Design the lid of a desktop robot's base, which also carries the robot's neck column. From the lid's centre, it rests on a frame of 20 mm rails, 180 × 160 mm outside, which takes M4 screws on lines 80 mm to each side and 70 mm to front and rear; their heads, 7.6 mm across and 2.2 mm high, must not stand proud. The column's 100 mm foot is fixed by M3 screws at ±30 mm across and ±22 mm along. Cables drop through the hollow column, which is open 14.5 mm to each side, from 21.5 mm ahead to 25.5 mm behind, and one more cable with its small plug passes 53 mm behind the centre. Before the whole robot tips, a push on its head puts about 2.5 N m on the column's foot. It is used indoors; three a year.

A flat plate with holes at three a year is a plain print, so I use PETG with the underside on the bed. It is 180 × 160 mm, to cover the frame, and 6 mm thick. That lets eight M4 heads sink into 8.5 mm recesses 3 mm deep, 0.8 mm below the surface, with 3 mm left to clamp. The column's screws need threads that survive repeated removal, so four 4 mm holes take heat-set M3 inserts 4 mm long. With 2.5 N m over their 44 mm spacing, two inserts share 57 N, or about 28 N each. A 24 × 42 mm opening with 5 mm corners stays inside the column's hollow, so the foot hides it. A 26 × 12 mm slot behind passes the other cable with its plug. It starts 47 mm behind the centre and the foot reaches 50 mm, so the foot covers up to 3 mm of it; the 9 mm left still pass the plug, a 4-pin JST SH about 6 mm wide. Two spare 3.4 mm holes lie on each side of the foot.

The model, in CadQuery:

```python
"""Base top."""

import cadquery as cq

M3_CLEAR = 3.4
M4_CLEAR = 4.5
INSERT_D = 4
PROFILE = 20
BASE_W = 180
TOP_D = 160
SIDE_X, POST_Y = (BASE_W - PROFILE) / 2, (TOP_D - PROFILE) / 2
TOP_T, CLAMPED = 6, 3
TOP_SCREWS = [(x, y) for x in (-30, 30) for y in (-POST_Y, POST_Y)] + [(x, y) for x in (-SIDE_X, SIDE_X) for y in (-27, 27)]
RECESS_D = 8.5
TOP_HOLES = [(x, y) for x in (-56, 56) for y in (-12, 12)]  # spare holes on both sides of the disc
DISC_BOLTS = [(x, y) for x in (-30, 30) for y in (-22, 22)]
CABLE_HOLE = (0, 53, 26, 12)  # x, y, length, width

x, y, length, width = CABLE_HOLE
opening = cq.Workplane("XY").center(0, 3).rect(24, 42).extrude(TOP_T).edges("|Z").fillet(5)
top = (
    cq.Workplane("XY")
    .rect(BASE_W, TOP_D)
    .extrude(TOP_T)
    .edges("|Z")
    .fillet(1)
    .cut(opening)
)
result = (
    top.copyWorkplane(cq.Workplane("XY", origin=(0, 0, TOP_T)))
    .pushPoints(TOP_SCREWS)
    .cboreHole(M4_CLEAR, RECESS_D, TOP_T - CLAMPED)
    .pushPoints(DISC_BOLTS)
    .hole(INSERT_D)
    .pushPoints(TOP_HOLES)
    .hole(M3_CLEAR)
    .pushPoints([(x, y)])
    .slot2D(length, width)
    .cutBlind(-TOP_T)
)
```
